A robot arm of about 230 kg is lowered by hoist onto its pedestal and must return to the same place after each removal. Two of its three M16 bolts need something round them that locates the foot.

Take the joint face as zero. The pedestal's plate has a 25 mm recess, 4 deep, round each thread. The foot has a matching 25 mm bore, 11 deep, with the bolt's clearance hole above it. The two places are 394 mm apart.

When the arm swings, 1,072 Nm twists the joint. If the bolts slipped, each place would take 1,072 / 0.394 = 2.7 kN sideways. Allow for 2,000 a year.

A plain ring round the bolt locates the foot without a hole of its own. It is turned from C45 bar.

The outside is 24.96 mm, which slides into both 25 mm recesses by hand and leaves 0.04 mm of play in each, so up to 0.08 mm between arm and pedestal. The 17 mm bore clears the M16 bolt, so the bolt only clamps and the sleeve locates.

It is 14 mm long. Four millimetres sit in the pedestal and ten stand up, 1 mm short of the foot's bore, so the sleeve can never hold the joint open. Its edges are chamfered by 0.5 mm to help the foot find it.

If the bolts slipped, 2.7 kN on 262 mm² would be 10 MPa of shear, and about 31 MPa of pressure on the 3.5 mm that bear in the shallow recess.

The model, in FreeCAD:

```python
"""Guide sleeve."""

import FreeCAD as App
import Part
from FreeCAD import Vector

SLIP = 0.04
GUIDE_D = 25

start, end = -4, 10
outside = (GUIDE_D - SLIP) / 2
inside = 17 / 2
edge = 0.5

# Half the section, as (radius, z), with a chamfer on each edge that stands out
half_section = [
    (outside - edge, start),
    (outside, start + edge),
    (outside, end - edge),
    (outside - edge, end),
    (inside + edge, end),
    (inside, end - edge),
    (inside, start + edge),
    (inside + edge, start),
]
points = [Vector(r, 0, z) for r, z in half_section]
profile = Part.Face(Part.makePolygon(points + points[:1]))

result = profile.revolve(Vector(0, 0, 0), Vector(0, 0, 1), 360)
Part.show(result)
```
